Design the right sole of a walking robot that weighs 2 kg and often stands on one leg. Datum: the floor point at the robot's middle, below its shoulders; x to the right, y backward.

- Ankle support: sits flat on top, with four M2 screws at x 50 and 60, y -0.8 and 21.2. Nothing may stand out below.
- Ankle fork: its round ends turn above the sole between x 22 and 46, y -21 and 38, down to 6 mm above the floor.
- The other foot lies beyond x 0 and must not be touched in normal standing.
- The ankle rolls about x 34. In a step the robot's weight comes over this foot.
- Room: y within ±80, x up to 130.
- Load: 20 N anywhere, also at the toe; falls and scraping on tables and hard floors.
- 2,000 a year.

Stiffness at the toe matters more than strength. With 20 N there, 71 mm ahead of the front screws, a flat 2 mm sheet 76 mm wide would sag about 0.7 mm. Reckoned as one beam, rims bent up along both long sides bring that below 0.1 mm. They are 10 mm high, dipping to 8 in the middle and at the ends.

The sole is 84 x 136 mm, from x 4.5 to 88.5. It keeps 4.5 mm off the robot's middle and still reaches well to both sides of the ankle. Both ends narrow to 42 mm with rounded corners. The rims end square, 6.5 mm short of toe and heel, so a foot set down askew can still catch there; these edges must be well broken before coating.

I use 5052-H32, laser cut, bent and powder coated. At 2,000 a year it needs no die. The four screw holes are countersunk from below to 4.5 mm, so the heads lie flush. Under the fork the sheet is only 2 mm high, which leaves 4. Four corner holes and one spare complete it.

CAD program (FreeCAD, mm):

```python
"""Right foot. The origin is the middle of the sole's underside, at x 46.5, y -4 from the brief's datum.
Here x runs to the robot's left, against the brief's x; y runs backward and z up."""

import FreeCAD as App
import Part
from FreeCAD import Vector

SHEET, BEND_R = 2, 2
SETBACK = SHEET + BEND_R
BOLT_HOLE = 2.4
CSK_D = 4.5
CASE_H = 38.5
SPAN = 51.5  # of the ankle servo, over the discs at its two ends that carry the ankle fork
HORN_T = 4
HORN_GAP = 2
BOSS_H = 2
CASE_FRONT = SPAN / 2 - HORN_T - HORN_GAP - BOSS_H
CASE_REAR = CASE_FRONT - CASE_H
CASE_SHIFT = (CASE_FRONT + CASE_REAR) / 2
GRID = 10
FORK_PLAY = 0.4  # of the ankle servo's case between the two cheeks of the ankle support, 0.28 after the coat; the case lies on the front cheek, and the screws draw in the rear one
HOLDER_SHIFT = CASE_SHIFT - FORK_PLAY / 2
MOUNT_BOLTS = [(u, y) for u in (16, 26) for y in (-11, 11)]
FOOT_W, FOOT_L, TOE_W, TOE_CUT = 84, 136, 42, 6.5
RIM_H, RIM_DIP, RIM_SLOPE = 10, 18, 12
RIM_LOW = 8  # the shortest flange that the brake holds
FOOT_HOLES, FOOT_SPARE = (32, 56.5), (20, -4)
LEG_X, LEG_Y = 34, CASE_SHIFT
FOOT_X, FOOT_Y = 46.5, -4
ANKLE_Y = LEG_Y + GRID


def both_sides(half):
    """The corners of a symmetric outline, counter-clockwise, from those of its right half listed top down."""
    return half[::-1] + [(-x, y) for x, y in half if x]


def polygon_face(points):
    return Part.Face(Part.makePolygon(points + points[:1]))


FOOT_BOLTS = [(LEG_X + u - FOOT_X, ANKLE_Y - HOLDER_SHIFT + y - FOOT_Y) for u, y in MOUNT_BOLTS]


def make_left_foot():
    half, long = FOOT_W / 2 - SETBACK, FOOT_L / 2 - TOE_CUT
    high, low = RIM_H - SETBACK, RIM_LOW - SETBACK

    outline = both_sides([(TOE_W / 2, FOOT_L / 2), (half, long), (half, -long), (TOE_W / 2, -FOOT_L / 2)])
    sole = polygon_face([Vector(x, y, 0) for x, y in outline]).extrude(Vector(0, 0, SHEET))
    corners = [e for e in sole.Edges
               if abs(e.CenterOfMass.z - SHEET / 2) < 0.01 and abs(e.CenterOfMass.y) > long + 1]
    sole = sole.makeFillet(6, corners)

    section = polygon_face([
        Vector(half, -long, 0),
        Vector(half, long, 0),
        Vector(half, long, SHEET),
        Vector(half, -long, SHEET),
    ])
    bend = section.revolve(Vector(half, 0, SETBACK), Vector(0, -1, 0), 90)

    outline = both_sides([(RIM_DIP - 2, low), (RIM_DIP + 2, high), (long - RIM_SLOPE, high), (long, low), (long, 0)])
    rim = polygon_face([Vector(FOOT_W / 2, y, SETBACK + z) for y, z in outline]).extrude(Vector(-SHEET, 0, 0))
    corners = [e for e in rim.Edges
               if abs(e.CenterOfMass.x - (FOOT_W - SHEET) / 2) < 0.01 and e.CenterOfMass.z > SETBACK + 0.01]
    rim = rim.makeFillet(2, corners)

    sides = [bend, rim]
    sides += [s.mirror(Vector(0, 0, 0), Vector(1, 0, 0)) for s in sides]
    foot = sole.multiFuse(sides).removeSplitter()

    holes = [(sx * FOOT_HOLES[0], sy * FOOT_HOLES[1]) for sx in (-1, 1) for sy in (-1, 1)]
    for x, y in holes + [FOOT_SPARE] + FOOT_BOLTS:
        foot = foot.cut(Part.makeCylinder(BOLT_HOLE / 2, SHEET + 2, Vector(x, y, -1)))
    for x, y in FOOT_BOLTS:
        foot = foot.cut(Part.makeCone(CSK_D / 2, 0, CSK_D / 2, Vector(x, y, 0)))
    return foot


result = make_left_foot().mirror(Vector(0, 0, 0), Vector(1, 0, 0))
Part.show(result)
```
